This shaft drives the spindle of a tool holder through a right-angle bevel pair. All positions are along its axis from the point where the two axes cross.

- Mating wheel: 27 teeth, module 2.25 at the heel, face 12, normal pressure angle 20 degrees, left-hand spiral of 35 degrees, addendum 1.4. Reduction 15:27.
- Two bearings, 17 mm bore, inner rings 24.2 mm across: 32 to 44 and 45.5 to 57.5.
- Spur gear from 57.5, with a 13.00 mm square bore; its clamping washer seats at 64.5 and takes an M6 x 12 countersunk screw.
- The toothed end goes in through a 39.5 mm bore.

Peak torque 27.8 Nm both ways at up to 5,400 rpm. Tooth force 1,990 N around the axis; thrust 1,650 N away from the crossing point or 790 N towards it. Grease. 300 a year.

The ratio gives 15 teeth, with a right-hand spiral to suit the wheel. The wheel's short 1.4 mm addendum leaves 2.4 mm for the pinion's, so the tips are 38 mm across and pass the 39.5 mm bore. Each flank is relieved by 0.015 mm at toe and heel, so that small misalignment does not load the tooth ends.

Teeth and shaft are one piece; a separate pinion on a 17 mm journal would need a joint where bending is greatest. Side force and thrust together give up to 39 Nm at the first bearing, in reverse, or about 81 MPa.

The teeth end in a 27.9 mm shoulder at 32, which takes the thrust. Behind it one 17.01 mm journal carries both bearings. The end is a 13.01 mm square with corners on the journal diameter, so bearings slide over it. It stops 0.3 mm short of the washer.

16MnCr5 is turned, the teeth are five-axis milled, then case-hardened. Journal, shoulder and the square's flats are ground, and the teeth lapped with their wheel.

The journal meets the shoulder in a radius of 0.3 mm, which the bearing's own rounded corner clears. A grinding wheel cannot produce a sharp corner there, and a fatigue crack could start from one. The 81 MPa arise at the bearing's middle, 6 mm further from the teeth; even if they stood at this radius, they would rise about 2.7 times, to some 220 MPa, or about half of what case-hardened 16MnCr5 bears in lasting reversed bending.

The part in CadQuery (millimetres):

```python
"""Bevel pinion."""

from math import acos, atan, cos, hypot, log, pi, radians, sin, tan
import cadquery as cq

LEAD_IN = 0.3  # chamfer at the mouth of a seat
PRESS = 0.01  # k5 journals
SPINDLE_Y = -70
SHAFT_D = 18
PRESSURE_ANGLE = 20
BEVEL_BACKLASH = 0.08
SPUR_W = 9
LAY_HUB_L = 0.5
BEVEL_MODULE, PINION_TEETH, WHEEL_TEETH, BEVEL_W, SPIRAL_ANGLE = 2.25, 15, 27, 12, 35
PINION_HAND = 1  # right-handed, so that a right-hand cut pushes the pinion out of mesh
ADDENDUM = {PINION_TEETH: 2.4, WHEEL_TEETH: 1.4}
CROWNING = {PINION_TEETH: 0.015, WHEEL_TEETH: 0}  # off each flank at toe and heel
ROOT_CLEARANCE = 0.6
CONE_DISTANCE = BEVEL_MODULE * hypot(PINION_TEETH, WHEEL_TEETH) / 2
PINION_BACK = 32
SQUARE_AF = 13
SQUARE_ROOT_R = 0.5
SQUARE_RUN_OUT = 0.8
END_WASHER_T = 2.5
END_GAP = 0.3
PINION_BEARING = (40, 12, 7.1, 10)  # 7203 B: outside, width, ball, number of balls; a spacer RIB_W wide parts the two inner rings
JOURNAL_D = 17
SHOULDER_R = 0.3  # between journal and shoulder; the bearing's own corner clears it
RIB_W = 1.5
PINION_BACK_Y = SPINDLE_Y + PINION_BACK
RIB_Y = PINION_BACK_Y + PINION_BEARING[1]
CARTRIDGE_END_Y = RIB_Y + RIB_W + PINION_BEARING[1]
SPUR_Y = CARTRIDGE_END_Y + LAY_HUB_L


def pitch_angle(teeth):
    return atan(teeth / (PINION_TEETH + WHEEL_TEETH - teeth))


def on_cone(teeth, distance, height):
    """Corner of a bevel blank at a cone distance; its height over the pitch cone is given at the heel."""
    angle, height = pitch_angle(teeth), height * distance / CONE_DISTANCE
    return distance * sin(angle) + height * cos(angle), distance * cos(angle) - height * sin(angle)


def tooth_tips(teeth):
    return [on_cone(teeth, distance, ADDENDUM[teeth]) for distance in (CONE_DISTANCE - BEVEL_W, CONE_DISTANCE)]


END_TAP = (6, 5, 11, 13.5, 8.4)
PINION_HEEL = on_cone(PINION_TEETH, CONE_DISTANCE, -(PINION_BACK - WHEEL_TEETH * BEVEL_MODULE / 2) / sin(pitch_angle(PINION_TEETH)))
PINION_SQUARE = (SPUR_Y + SPUR_W - END_WASHER_T - END_GAP - SPINDLE_Y, CARTRIDGE_END_Y - SQUARE_RUN_OUT - SPINDLE_Y)


def flats(across, end, root, radius):
    """Cutter for two opposite flats on the end of a shaft."""
    return (
        cq.Workplane("XY", origin=(0, 0, end))
        .rarray(across + SHAFT_D, 1, 2, 1)
        .box(SHAFT_D, 2 * SHAFT_D, 2 * abs(end - root))
        .edges("|Y")
        .fillet(radius)
    )


def bevel_gap(teeth, hand):
    """One tooth gap: spherical involute flanks and a round root along a logarithmic spiral, apex at the origin."""
    pitch, mate = pitch_angle(teeth), PINION_TEETH + WHEEL_TEETH - teeth
    pressure = atan(tan(radians(PRESSURE_ANGLE)) / cos(radians(SPIRAL_ANGLE)))
    base = pi / 2 - acos(sin(pitch) * cos(pressure))
    half_gap = (pi * BEVEL_MODULE / 2 + (ADDENDUM[mate] - ADDENDUM[teeth]) * tan(pressure) + BEVEL_BACKLASH / 2) / (BEVEL_MODULE * teeth)
    low, high = -ADDENDUM[mate], ADDENDUM[teeth] + 0.4

    def involute(polar):
        return acos(cos(polar) / cos(base)) / sin(base) - acos(tan(base) / tan(polar)) if polar > base else 0

    def ray(distance, height, side):
        polar = pitch + atan(height / CONE_DISTANCE)
        spiral = hand * tan(radians(SPIRAL_ANGLE)) / sin(pitch) * log(distance / (CONE_DISTANCE - BEVEL_W / 2))
        crown = CROWNING[teeth] * (2 * (CONE_DISTANCE - distance) / BEVEL_W - 1) ** 2 / (distance * sin(pitch))
        turn = spiral + side * (half_gap + crown + involute(polar) - involute(pitch))
        return cq.Vector(sin(polar) * cos(turn), sin(polar) * sin(turn), cos(polar))

    def point(station, height, side):
        distance = station
        for _ in range(12):  # slides along the flank into the section's plane
            distance = station / ray(distance, height, side).dot(ray(station, 0, 0))
        return ray(distance, height, side) * distance

    first = CONE_DISTANCE - BEVEL_W - (2 if teeth == PINION_TEETH else 0.6)
    sections = []
    for station in [first + (CONE_DISTANCE + 0.5 - first) * i / 5 for i in range(6)]:
        left, right = [[point(station, low + (high - low) * i / 5, side) for i in range(6)] for side in (-1, 1)]
        outline = [
            cq.Edge.makeSpline(left),
            cq.Edge.makeLine(left[-1], right[-1]),
            cq.Edge.makeSpline(right[::-1]),
            cq.Edge.makeThreePointArc(right[0], point(station, low - ROOT_CLEARANCE, 0), left[0]),
        ]
        sections.append(cq.Wire.assembleEdges(outline))
    return cq.Solid.makeLoft(sections)


end, root = PINION_SQUARE
tips = tooth_tips(PINION_TEETH)
journal_r = (JOURNAL_D + PRESS) / 2
pinion = (
    cq.Workplane("XZ")
    .polyline([(0, tips[0][1]), *tips, PINION_HEEL, (journal_r, PINION_HEEL[1]), (journal_r, end), (0, end)])
    .close()
    .revolve(360, (0, 0, 0), (0, 1, 0))
    .faces(">Z")
    .edges()
    .chamfer(LEAD_IN)
    .faces("%CYLINDER")
    .edges("<Z")
    .fillet(SHOULDER_R)
)

# the square and the end screw's hole
square_flats = flats(SQUARE_AF + PRESS, end, root, SQUARE_ROOT_R)
thread_d, core, thread_depth, drill_depth, mouth = END_TAP
pinion = (
    pinion.cut(square_flats)
    .cut(square_flats.rotate((0, 0, 0), (0, 0, 1), 90))
    .faces(">Z")
    .workplane(origin=(0, 0, end))
    .cskHole(thread_d, mouth, 90, thread_depth)
    .faces(">Z")
    .workplane(origin=(0, 0, end))
    .hole(core, drill_depth)
)

gap = bevel_gap(PINION_TEETH, PINION_HAND)
gaps = cq.Workplane("XY").polarArray(0, 0, 360, PINION_TEETH).eachpoint(lambda loc: gap.moved(loc))

result = pinion.cut(gaps)
```
